In a robot's bag gripper this shaft swings four curved hooks into a bag and carries half of a 45 kg load on them. From its middle, the hooks' 12 mm round tails cross it at ±24 and ±56 mm, all in one direction, each kept by a 4 mm spring pin; at the middle sits a lever with a 30 mm bore, 12 mm thick, its arm turned 160° from the hooks and kept by a 6 mm spring pin square to that arm. An air cylinder pulls at the lever with up to 1,057 N, 51 mm from the axis, and the shaft turns by 104° in flanged bushes of 16 mm bore, which reach from 73 to 89 mm each side; product dust is everywhere, and 600 are needed a year.

The hook holes weaken the shaft most, so they set its diameter. The cylinder's pull puts 529 N on each bush, which is 30 N m at the inner hooks. A 30 mm bar with a 12.1 mm hole through it sees about 30 MPa there, even when the pull lies along the hole, and 304 stands that easily. It also needs no coating that dust and hooks would wear off.

The shaft is turned with its end on the tailstock: a body of 29.97 mm that slides into the lever, and 15.94 mm journals. The shoulders stand at 72.7 mm, so there is 0.3 mm of end play at each bush. All cross holes are drilled in one jig, because the lever's pin hole has to lie 70° from the hooks' holes.

The model, in CadQuery:

```python
"""Hook shaft."""

import cadquery as cq

LEAD_IN = 0.8
SLIP = 0.03  # play of a pin or spigot in its bore

SHAFT_D = 30
JOURNAL = 16
BLOCK = (56, 20, 45)
BLOCK_Y = 86
SHAFT_BUSH = (JOURNAL, 22, 16, 28, 3)  # ISO 2795: bore, outside, length, flange, its thickness
LEVER_OPEN = -48
LEVER_PIN = 6
HOOK_WIRE = 12
HOOK_PIN = 4
HOOK_OPEN = 112  # of its spoke, from level and outward
HOOK_Y = (-56, -24, 24, 56)
SHAFT_HALF, SHAFT_END = BLOCK_Y - BLOCK[1] / 2 - SHAFT_BUSH[4] - 0.3, BLOCK_Y + BLOCK[1] / 2 + 2
SHAFT_SHAPE = [
    (SHAFT_D / 2 - SLIP / 2, SHAFT_HALF - LEAD_IN),
    (SHAFT_D / 2 - LEAD_IN, SHAFT_HALF),
    (JOURNAL / 2 - SLIP, SHAFT_HALF),
    (JOURNAL / 2 - SLIP, SHAFT_END - LEAD_IN),
    (JOURNAL / 2 - LEAD_IN, SHAFT_END),
]
LEVER_TURN = LEVER_OPEN - HOOK_OPEN  # from the hooks' spokes

profile = [(0, -SHAFT_END), *[(r, -z) for r, z in reversed(SHAFT_SHAPE)], *SHAFT_SHAPE, (0, SHAFT_END)]
shaft = cq.Workplane("XZ").polyline(profile).close().revolve(360, (0, 0, 0), (0, 1, 0))

hook_spots = [(0, z) for z in HOOK_Y]
wire_holes = cq.Workplane("YZ").pushPoints(hook_spots).circle((HOOK_WIRE + 0.1) / 2).extrude(SHAFT_D, both=True)
pin_holes = cq.Workplane("XZ").pushPoints(hook_spots).circle(HOOK_PIN / 2).extrude(SHAFT_D, both=True)
lever_hole = (
    cq.Workplane("YZ")
    .circle(LEVER_PIN / 2)
    .extrude(SHAFT_D, both=True)
    .rotate((0, 0, 0), (0, 0, 1), LEVER_TURN + 90)
)

result = shaft.cut(wire_holes).cut(pin_holes).cut(lever_hole)
```
